A tilting rotary table's head hangs between two upright supports. This is the left one, which also locks the tilt. Datum: tilt axis and inner face; y back, z up.

- Carries a steel journal, 99.96 mm, that turns 90° by hand and needs oil. Load 3.6 kN. The journal's length can follow the support.
- Stands on the base at z −130. The base has M12 tapped holes at (y, z) −192, −116; −164, −116; 102, −72, and a 10 mm dowel at −176, −90.
- Houses two round lock jaws, 25 mm in diameter, on a line along y at z 55.5. They reach from 32 in front to 70 behind and go in from behind; the front one moves 0.75. They hold 550 N·m.
- Takes an M12 lifting eye at the rear, on a 33 mm seat.
- Coolant and chips; 40 a year.

Iron is both structure and bearing here: 3.6 kN on a 100 mm bore with about 32 mm of plain length is 1.1 N/mm², so the journal runs in GJL-300 without a bush. The plate is sand cast with 1° of draft, then faced, bored and milled.

The jaws set the thickness. At 38 mm, their 25 mm bore keeps 6.5 mm of iron on each side. The bore is drilled from behind and stops 32.75 in front of the axis, which gives the front jaw its travel and leaves the front edge closed.

The rounded top, radius 110, leaves 60 mm round the journal. An oiler on the crown feeds down through the jaws' bore to the journal, where a ring groove 4 wide and 1 deep spreads the oil. The three M12 heads are sunk 13, and the foot sits on the base's ledge, so the screws don't carry the weight in shear. A 9 mm tooling hole lies at y 79.

The part in build123d (millimetres):

```python
"""Left cheek. From the tilt axis x runs back and y up; the inner face is z = 0 and the outer one z = -38."""

import math
from build123d import *

PIVOT_Z = 152
COARSE = {4: 0.7, 5: 0.8, 6: 1, 8: 1.25, 10: 1.5, 12: 1.75, 16: 2}
CLEAR = {5: 5.5, 6: 6.6, 8: 9, 10: 11, 12: 13.5}
COUNTERBORE = {5: 9.5, 6: 11, 8: 14, 10: 18, 12: 20}
TAP_DEPTH = {5: 11, 6: 13, 8: 17, 10: 20, 12: 22}  # blind holes
SEAT_EDGE = 1
DRAFT = 1  # sand castings
LEDGE_Z = 22
EYE_SEAT_D = 33
BASE_TAP_DEPTH = 24
LEFT_CHEEK_T = 38
CHEEK_R, CHEEK_FRONT_R, CHEEK_FRONT_ANGLE, CHEEK_EDGE = 110, 600, 135, 1.5
CHEEK_REAR_ANGLE = 7
CHEEK_SCREWS = [(-192, -116), (-164, -116), (102, -72)]
CHEEK_SCREW_SUNK = 13
CHEEK_DOWEL = (-176, -90)
DOWEL_D = 10
CHEEK_EYE = (114, -55)  # seat of each rear lifting eye, wide of the centre of mass and clear of the head
TOOLING_HOLE, TOOLING_HOLE_D = (79, 0), 9  # right through; a round cover on the journal's end hides it
JOURNAL_D = 100
OIL_RING_W, OIL_RING_DEPTH = 4, 1  # round each journal
TILT_COTTER_D = 25
TILT_COTTER_Z = 55.5
TILT_COTTER_ENDS = (32, 70)
LOCK_SWING = 180  # half a turn frees each clamp
TILT_JAW_TRAVEL, SLEEVE_JAW_TRAVEL = (COARSE[d] * LOCK_SWING / 360 for d in (10, 8))
OILER_D = 8
OILER_HOLE_L = 9
OILER_SEAT_D = 14
DOWN = (Align.CENTER, Align.CENTER, Align.MAX)
X, Y, Z = Vector(1, 0, 0), Vector(0, 1, 0), Vector(0, 0, 1)


def polar(r, angle):
    return r * math.cos(math.radians(angle)), r * math.sin(math.radians(angle))


def facing(origin, z, x=None):
    """A place whose z points along z."""
    return Plane(origin, x_dir=x, z_dir=z).location


def radial(r, angle, z):
    """A place on a round face, looking outward."""
    return Rot(0, 0, angle) * facing((r, 0, z), X, Z)


def turn(*corners, mode=Mode.ADD):
    """Revolves a section of (radius, z) or (radius, z, corner radius) about z."""
    revolve(Plane.XZ * outline(*corners), Axis.Z, mode=mode)


def outline(*corners):
    """A face through (u, v) or (u, v, corner radius)."""
    with BuildSketch(mode=Mode.PRIVATE) as sketch:
        with BuildLine():
            Polyline([c[:2] for c in corners], close=True)
        make_face()
        for c in corners:
            if len(c) == 3:
                fillet(sketch.vertices().sort_by_distance((*c[:2], 0))[0], c[2])
    return sketch.sketch


def bore_through(d, z0, z1, edge=0.5):
    """A bore along z with both mouths broken."""
    r = d / 2
    turn((0, z0), (r + edge, z0), (r, z0 + edge), (r, z1 - edge), (r + edge, z1), (0, z1), mode=Mode.SUBTRACT)


def groove(r0, r1, z0, z1):
    turn((r0, z0), (r1, z0), (r1, z1), (r0, z1), mode=Mode.SUBTRACT)


def drill(places, d, depth, above=0):
    """Holes that run down the z of each place, from above over it."""
    with Locations(*[place * Pos(0, 0, above) for place in places]):
        Cylinder(d / 2, depth + above, align=DOWN, mode=Mode.SUBTRACT)


def core_size(d, pitch=None):
    return round(d - (pitch or COARSE[d]), 1)


def tap(places, d, depth=None):
    """Blind tapped holes; the core hole runs three pitches on."""
    depth = depth or TAP_DEPTH[d]
    drill(places, d, depth)
    drill(places, core_size(d), depth + 3 * COARSE[d])


def counterbore(places, d, grip, head_room):
    """Holes for cap screws through a piece whose joint face is at each place."""
    drill(places, CLEAR[d], 0, grip)
    drill([place * Pos(0, 0, grip) for place in places], COUNTERBORE[d], 0, head_room)


def oiler_hole(place, way_d, way_length):
    """The reamed seat of a DIN 3410 ball oiler, with the drill's point, and the oil way behind it."""
    drill([place], OILER_D, OILER_HOLE_L)
    with Locations(place * Pos(0, 0, -OILER_HOLE_L)):
        Cone(0, OILER_D / 2 - 0.1, 0.3 * (OILER_D - 0.2), align=DOWN, mode=Mode.SUBTRACT)
    drill([place], way_d, way_length)


def cheek_outline():
    """The cheeks' side view about the tilt axis, carried down to the sole."""
    centre = polar(CHEEK_R - CHEEK_FRONT_R, CHEEK_FRONT_ANGLE)
    toe = (centre[0] - math.sqrt(CHEEK_FRONT_R**2 - (PIVOT_Z + centre[1]) ** 2), -PIVOT_Z)
    brow, nape = polar(CHEEK_R, CHEEK_FRONT_ANGLE), polar(CHEEK_R, CHEEK_REAR_ANGLE)
    heel = (nape[0] + (nape[1] + PIVOT_Z) * math.tan(math.radians(CHEEK_REAR_ANGLE)), -PIVOT_Z)
    with BuildSketch(mode=Mode.PRIVATE) as side:
        with BuildLine():
            RadiusArc(toe, brow, CHEEK_FRONT_R)
            ThreePointArc(brow, (0, CHEEK_R), nape)
            Polyline(nape, heel, toe)
        make_face()
    return side.sketch


def cheek_oiler(z):
    return radial(CHEEK_R - 1, 90, z)


def cheek_eye(z):
    return facing((*CHEEK_EYE, z), X, Y)


def cheek_casting(thickness, stock=0):
    """A cheek as cast, parted at its outer face, with stock on both faces; z runs outward from the inner one."""
    with BuildPart(mode=Mode.PRIVATE) as body:
        extrude(Pos(0, 0, -stock) * cheek_outline(), thickness + 2 * stock, Z)
        split(bisect_by=Plane.ZX.offset(LEDGE_Z - PIVOT_Z - 3))
        draft(body.faces().filter_by(Axis.Z, reverse=True), Plane.XY.offset(thickness / 2), -DRAFT)
    return body.part


def cotter_bore(z):
    return facing((0, TILT_COTTER_Z, z), X)


def cheek(thickness):
    """What both cheeks share."""
    with BuildPart(mode=Mode.PRIVATE) as body:
        add(cheek_casting(thickness))
        sides = body.faces().filter_by(Axis.Z).sort_by(Axis.Z)
        fillet([edge for side in (sides[0], sides[-1]) for edge in side.outer_wire().edges().filter_by(Axis.X, reverse=True)], CHEEK_EDGE)
        split(bisect_by=Plane.ZX.offset(LEDGE_Z - PIVOT_Z))
        bore_through(JOURNAL_D, 0, thickness, SEAT_EDGE)
        groove(0, JOURNAL_D / 2 + OIL_RING_DEPTH, (thickness - OIL_RING_W) / 2, (thickness + OIL_RING_W) / 2)
        counterbore([Pos(*at) for at in CHEEK_SCREWS], 12, thickness - CHEEK_SCREW_SUNK, CHEEK_SCREW_SUNK)
        drill([Pos(*CHEEK_DOWEL)], DOWEL_D, 0, thickness)
        drill([cotter_bore(thickness / 2)], TILT_COTTER_D, TILT_COTTER_ENDS[0] + TILT_JAW_TRAVEL, CHEEK_R)
        drill([cheek_oiler(thickness / 2)], OILER_SEAT_D, 1, 2)
        oiler_hole(cheek_oiler(thickness / 2), 5, CHEEK_R - TILT_COTTER_Z)
        drill([cheek_eye(thickness / 2)], EYE_SEAT_D, 0, 6)
        tap([cheek_eye(thickness / 2)], 12, BASE_TAP_DEPTH)
    return body.part


with BuildPart() as left:
    mirror(cheek(LEFT_CHEEK_T), Plane.XY)
    drill([Pos(*TOOLING_HOLE)], TOOLING_HOLE_D, LEFT_CHEEK_T)

result = left.part
```
